We need the end wall of a battery bay in an outdoor robot, 120 a year, one design for both ends. It stands on a steel floor; measure heights from there, and widths from the robot's middle. Doors close the bay's two sides, with their inner faces at ±365 mm. Each door is held to this wall by three M5 screws, which come from the side at heights of 54, 152 and 230 mm, 17 mm in from the wall's outer face. Somebody leaning on the robot may push a door with 300 N. The wall also carries a cable socket with an M16 stem, 330 mm to one side and 225 mm up, where a hand can reach it through the wheel arch. The frame's upper rails pass 255 mm above the floor, and spray gets everywhere.

The doors' screws come in from the sides, so the wall needs a face turned towards each door. Folding both ends of one sheet gives those faces without extra pieces. The result is a shallow channel, 730 mm over its flanges and 252 mm high, which leaves 3 mm under the rails.

It is 1.9 mm S235, laser-cut and bent at a 2 mm inner radius, and welds straight to the steel floor. The flanges reach 30 mm from the outer face. That leaves 13 mm beyond the screw line, and keeps the nuts clear of the bend.

Sheet this thin holds no useful M5 thread, so each flange has three 6.4 mm holes for clinch nuts. The door can then be screwed on from outside with nobody holding a nut. The socket has a 16.5 mm hole on one side only; at the bay's other end the same wall is turned round, and its socket lands on the opposite side. It is powder-coated after welding.

The part in CadQuery (millimetres):

```python
"""Bay wall. Its outer face lies on y = 0; the flanges point to +y."""

import cadquery as cq

SIDES = (1, -1)
T2 = 1.9
T3 = 3.04

CLINCH_HOLE = {3: 4.2, 4: 5.4, 5: 6.4}
SPOT_HOLE = 16.5
RAIL_H = 60
LOWER_Z = 312
LOWER_TOP = LOWER_Z + RAIL_H / 2
BAY_X, BAY_Y, BAY_HALF, BAY_TOP, BAY_FLANGE = 365, 633, 267, 597, 30
DOOR_SCREWS = [(BAY_Y + s * (BAY_HALF - 17), z) for s in SIDES for z in (399, 497, 575)]
SKIRT_SOCKET = (330, 570)

BEND_R = 2  # inner radius
height = BAY_TOP - LOWER_TOP - T3

inside = (
    cq.Workplane("XY", origin=(0, T2, 0))
    .box(2 * (BAY_X - T2), BAY_FLANGE - T2, height, centered=(True, False, False))
    .edges("|Z and <Y")
    .fillet(BEND_R)
)
wall = (
    cq.Workplane("XY")
    .box(2 * BAY_X, BAY_FLANGE, height, centered=(True, False, False))
    .edges("|Z and <Y")
    .fillet(BEND_R + T2)
    .cut(inside)
)

# door screws, through both flanges
wall = wall.cut(
    cq.Workplane("YZ")
    .pushPoints([(y - BAY_Y + BAY_HALF, z - LOWER_TOP - T3) for y, z in DOOR_SCREWS if y < BAY_Y])
    .circle(CLINCH_HOLE[5] / 2)
    .extrude(BAY_X + 1, both=True)
)

# skirt socket
wall = wall.cut(
    cq.Workplane("XZ")
    .center(-SKIRT_SOCKET[0], SKIRT_SOCKET[1] - LOWER_TOP - T3)
    .circle(SPOT_HOLE / 2)
    .extrude(BAY_FLANGE, both=True)
)

result = wall
```
